Each end wheel of a rubber track turns on two ball bearings. One of these parts on each side carries the bearings and passes the clamping force of a through bolt. Datum: the wheel's middle plane.

- Bearings: bore 20 mm, 14 mm wide each, meeting at the datum. Their inner rings are 28.6 mm across.
- The cheeks of a sliding carrier stand with their inner faces 31.6 mm from the datum, one each side.
- An M10 bolt runs through everything and clamps with about 25 kN. The clamping must go through the inner rings.
- The track pulls on the wheel with up to 3.1 kN, half on each side.
- The part doesn't turn. Mud and water reach it.
- Eight per machine, 4,800 a year.

Clamping has to pass from cheek to inner ring and on to the other side, so the length that matters is from the bearing's face to the cheek: 31.6 - 14 = 17.6 mm. That is the length of the 26 mm shoulder. The ring's bore is rounded by about 1 mm at its corner, so the shoulder bears between 22 and 26 mm diameter, 151 mm², and 25 kN gives 166 MPa. Cold-drawn free-cutting steel yields above 300 MPa and takes that. At 26 mm it also stays inside the 28.6 mm ring and off the seal.

The spigot is 19.98 mm across for a sliding fit, and 13.5 mm long in a 14 mm bearing. Two opposite spigots therefore stay 1 mm apart and can't take the clamping away from the rings. The bore is 10.5 mm, close round the bolt.

It is a plain bar-turned part, so at 4,800 a year I use free-cutting steel. Chamfers of 0.5 mm lead it in, and zinc plating protects it.

CAD program (build123d, mm):

```python
"""Idler bush. Its shoulder lies at z = 0, on a bearing's inner ring, 14 mm from the wheel's middle plane; Z points away from that plane."""

from build123d import *

UP = (Align.CENTER, Align.CENTER, Align.MIN)
DOWN = (Align.CENTER, Align.CENTER, Align.MAX)
CLOSE = {8: 8.4, 10: 10.5}  # close clearance holes
LEAD_IN = 0.5
BEARING_W = 14
BEAM_GAP = 72
PACK_W = BEAM_GAP - 0.8  # over the outer faces of the carrier's cheeks; it slides with 0.8 mm of play in a beam 72 mm wide inside
YOKE_T = 4
IDLER_BUSH_L = PACK_W / 2 - YOKE_T - BEARING_W
IDLER_BUSH_IN = BEARING_W - 0.5
AXLE_D = 19.98
SPACER_D = 26

with BuildPart() as bush:
    Cylinder(SPACER_D / 2, IDLER_BUSH_L, align=UP)
    Cylinder(AXLE_D / 2, IDLER_BUSH_IN, align=DOWN)
    Hole(CLOSE[10] / 2)
    ends = bush.edges().filter_by(GeomType.CIRCLE).group_by(Axis.Z)
    chamfer(ends[0] + ends[-1], LEAD_IN)

result = bush.part
```
